Please design the last gear in a delivery robot's wheel drive. It must turn five times slower than its pinion, which has 18 teeth, module 1.25, 20° pressure angle and a 13 mm face, at 67.5 mm centres.

It sits on a hub spigot of 39.97 mm diameter, 12 mm long up to a shoulder. The hub has five M5 threads in that shoulder on a 50 mm circle. On the open side the next gear is 4 mm away, and any screw heads must fit in that gap.

The gear slides in along its axis when a 19 mm bearing is already on the pinion's shaft, so it has to pass that bearing. The housing's wall is at 60 mm radius.

Torque reaches 26 N m at up to 60 rpm, both ways, in grease. The drive stands on pavements and gets knocks. Twenty a year.

Five times 18 gives 90 teeth, a 112.5 mm pitch circle and a 115 mm tip circle. The bearing's edge lies at 67.5 - 9.5 = 58 mm, so the gear passes it with 0.5 mm to spare.

At peak the teeth carry 26 / 0.05625 = 462 N. Over a 12 mm face that is about 70 MPa at the root. Wear and knocks matter more than strength, so I use 42CrMo4 with induction-hardened teeth. They are hobbed, which suits twenty a year without special tooling, with 0.08 mm of backlash allowance.

The 12 mm width fills the spigot and lies within the pinion's 13 mm face. The 40 mm bore is ground after hardening, so the teeth run true to the hub. Five 5.5 mm holes take M5 button heads, 2.75 mm high, which fit the 4 mm gap.

The web stays solid. Pockets would save weight but add a milling step.

CAD program (build123d, mm):

```python
"""Final gear."""

import math
from build123d import *

SPOKES = 5
GEAR_TEETH = 90
SLOW_MODULE = 1.25
BACKLASH = 0.08
PRESSURE_ANGLE = 20
LEAD_IN = 0.5
SLOW_W = 12
SPIGOT_D = 40
HUB_PCD = 50
CLEAR = {3: 3.4, 4: 4.5, 5: 5.5, 6: 6.6, 8: 9}
SIDES = (1, -1)
Z = Vector(0, 0, 1)


def polar(radius, angle, y=0):
    return radius * math.cos(math.radians(angle)), y + radius * math.sin(math.radians(angle))


def ring(pcd, count, start=0, y=0):
    return [polar(pcd / 2, start + 360 * k / count, y) for k in range(count)]


def anticlockwise(points):
    area = sum(a[0] * b[1] - a[1] * b[0] for a, b in zip(points, [*points[1:], points[0]]))
    return points if area > 0 else points[::-1]


def half_section(points):
    """Half the section of a round piece, from (radius, z) points."""
    with BuildSketch(Plane.XZ) as section:
        Polygon(*anticlockwise(points), align=None)
    return section.sketch


def stepped(start, steps, bore=False, edge=LEAD_IN):
    """(radius, z) points along steps of (diameter, end), with a lead-in on every edge that stands out."""
    sign, points = (-1 if bore else 1), []
    for k, (d, end) in enumerate(steps):
        rises = [sign * (d - steps[j][0]) / 2 if 0 <= j < len(steps) else edge for j in (k - 1, k + 1)]
        first, last = (min(edge, rise) for rise in rises)
        points += [(d / 2 - sign * first, start), (d / 2, start + first)] if first > 0 else [(d / 2, start)]
        points += [(d / 2, end - last), (d / 2 - sign * last, end)] if last > 0 else [(d / 2, end)]
        start = end
    return [p for k, p in enumerate(points) if k == 0 or math.dist(p, points[k - 1]) > 1e-6]


def turned(outside, inside=None):
    return half_section(outside + (inside or [(0, outside[0][1]), (0, outside[-1][1])])[::-1])


def tooth_gaps(module, teeth, z):
    """The gaps of an involute gear that has a tooth on +x."""
    pitch, pressure = module * teeth / 2, math.radians(PRESSURE_ANGLE)
    base, root, tip = pitch * math.cos(pressure), pitch - 1.25 * module, pitch + 1.1 * module

    def flank(radius, side, narrow=0):
        roll = math.acos(min(base / radius, 1))
        angle = (math.pi * module / 2 + BACKLASH) / (2 * pitch) + math.tan(roll) - roll - math.tan(pressure) + pressure - narrow / radius
        return polar(radius, side * math.degrees(angle))

    low = max(base, root + 0.3 * module)
    with BuildSketch() as gap:
        with BuildLine():
            for side in SIDES:
                ThreePointArc(flank(low, side), flank(pitch, side), flank(tip, side))
            Polyline(flank(low, 1), flank(root, 1, 0.12 * module), flank(root, -1, 0.12 * module), flank(low, -1))
            Polyline(flank(tip, 1), (tip + module, 0), flank(tip, -1))
        make_face()
    with BuildSketch(Plane.XY.offset(z)) as gaps:
        with PolarLocations(0, teeth, 180 / teeth):
            add(gap.sketch)
    return gaps.sketch


GEAR_SCREWS = ring(HUB_PCD, SPOKES)


def tip_d(module, teeth):
    return module * (teeth + 2)


SLOW_GEAR, SLOW_GEAR_INSIDE = stepped(0, [(tip_d(SLOW_MODULE, GEAR_TEETH), SLOW_W)]), stepped(0, [(SPIGOT_D, SLOW_W)], bore=True)

with BuildPart() as gear:
    revolve(turned(SLOW_GEAR, SLOW_GEAR_INSIDE), Axis.Z)
    with Locations(*GEAR_SCREWS):
        Hole(CLEAR[5] / 2)
    extrude(tooth_gaps(SLOW_MODULE, GEAR_TEETH, 0), amount=SLOW_W, dir=Z, mode=Mode.SUBTRACT)

result = gear.part
```
